- What it does: keeps the front bearing of a servo motor in its shield and holds the shaft seal.
- Datum is the motor's flange face, z backward. Nothing may stand in front of z 0.
- Shield: seat at z 7, bore 85.02 shared with the bearing, four M5 threads 15 deep on a 96 circle, 90° apart, the first at 45°. The hollow in front of the seat is 170 across.
- Bearing outer ring 85, front face at z 14. The cap may touch only the outer ring, outside diameter 77.
- Seal 48 x 68 x 8, pressed in from the front.
- A shaft sleeve turns inside, up to 53 across.
- Coolant mist in front, IP65 behind. One per motor, 1,500 a year.

Every face is round except for four screw holes, so the cap is turned from a slice of hollow bar. C45 gives it strength where only 3 mm is left under the screw heads, and zinc plating protects it from the mist.

The flange is 113 across and runs from z 1 to 7, so it stays 1 mm behind the mounting face. Counterbores 3 deep take M5 button heads of 2.75. The pilot, 84.96, goes into the bearing's bore and ends at z 14, where it locates the ring. Inside diameter 77 its end is relieved by 1.5, clear of the inner ring.

The seal's seat is 68 by 8.5 deep, with a step down to 60 behind it as a stop. That still leaves 3.5 a side round the sleeve. A groove 1.5 deep in the pilot holds a 2 mm O-ring, squeezed by about a quarter.

The model, in build123d:

```python
"""Bearing cap."""

import math
from build123d import *

LEAD_IN = 0.5
GROOVE_W = 2.7
GROOVE_DEEP = 1.5
THREADS = {3: (0.5, 2.5, 3.4), 4: (0.7, 3.3, 4.5), 5: (0.8, 4.2, 5.5), 8: (1.25, 6.8, 9), 12: (1.75, 10.2, 13)}  # pitch, tap drill, clearance
REGISTER_PLAY = 0.04
FRONT_BEARING, FRONT_BEARING_Z = (45, 85, 19), 14  # 6209
FRONT_SHOULDER_D = 77
CAP_D, CAP_FROM, CAP_TO, CAP_BORE = 113, 1, 7, 60
CAP_CIRCLE = 96
CAP_SINK_D = 10.5
CAP_SINK = 3
CAP_GROOVE_Z, CAP_RELIEF = 9, 1.5
SEAL_D, SEAL_W = 68, 8  # DIN 3760


def polar(radius, angle):
    return radius * math.cos(math.radians(angle)), radius * math.sin(math.radians(angle))


def ring_of(diameter, count=4, start=45):
    return [polar(diameter / 2, start + 360 * k / count) for k in range(count)]


def section(*points):
    """Half of a round body from (radius, z) points; a third number rounds that corner."""
    with BuildSketch(Plane.XZ) as half:
        with BuildLine():
            Polyline(*[p[:2] for p in points], close=True)
        make_face()
        for p in points:
            if len(p) > 2:
                fillet(half.vertices().sort_by_distance((p[0], p[1], 0))[0], p[2])
    return half.sketch


def groove(diameter, z):
    """Section points of an O-ring groove from z on, in a register of that diameter."""
    floor = round(diameter, 1) / 2 - GROOVE_DEEP
    return [(diameter / 2, z), (floor, z), (floor, z + GROOVE_W), (diameter / 2, z + GROOVE_W)]


def rod(diameter, z0, z1):
    return Solid.make_cylinder(diameter / 2, z1 - z0, Plane.XY.offset(z0))


def cap_profile():
    """Outside from the front face to the pilot's end, and inside from the seal's seat to the bearing."""
    rim, pilot, end = CAP_D / 2, (FRONT_BEARING[1] - REGISTER_PLAY) / 2, FRONT_BEARING_Z
    seal, relief = SEAL_D / 2, FRONT_SHOULDER_D / 2
    outside = [(rim - LEAD_IN, CAP_FROM), (rim, CAP_FROM + LEAD_IN), (rim, CAP_TO), (pilot, CAP_TO), *groove(2 * pilot, CAP_GROOVE_Z), (pilot, end - LEAD_IN), (pilot - LEAD_IN, end)]
    inside = [(seal + LEAD_IN, CAP_FROM), (seal, CAP_FROM + LEAD_IN), (seal, CAP_FROM + SEAL_W + 0.5), (CAP_BORE / 2, CAP_FROM + SEAL_W + 0.5), (CAP_BORE / 2, end - CAP_RELIEF), (relief - CAP_RELIEF, end - CAP_RELIEF), (relief, end)]
    return outside, inside


outside, inside = cap_profile()
with BuildPart() as cap:
    revolve(section(*outside, *inside[::-1]), Axis.Z)
    with Locations(*ring_of(CAP_CIRCLE)):
        add([rod(CAP_SINK_D, CAP_FROM, CAP_FROM + CAP_SINK), rod(THREADS[5][2], CAP_FROM, CAP_TO)], mode=Mode.SUBTRACT)

result = cap.part
```
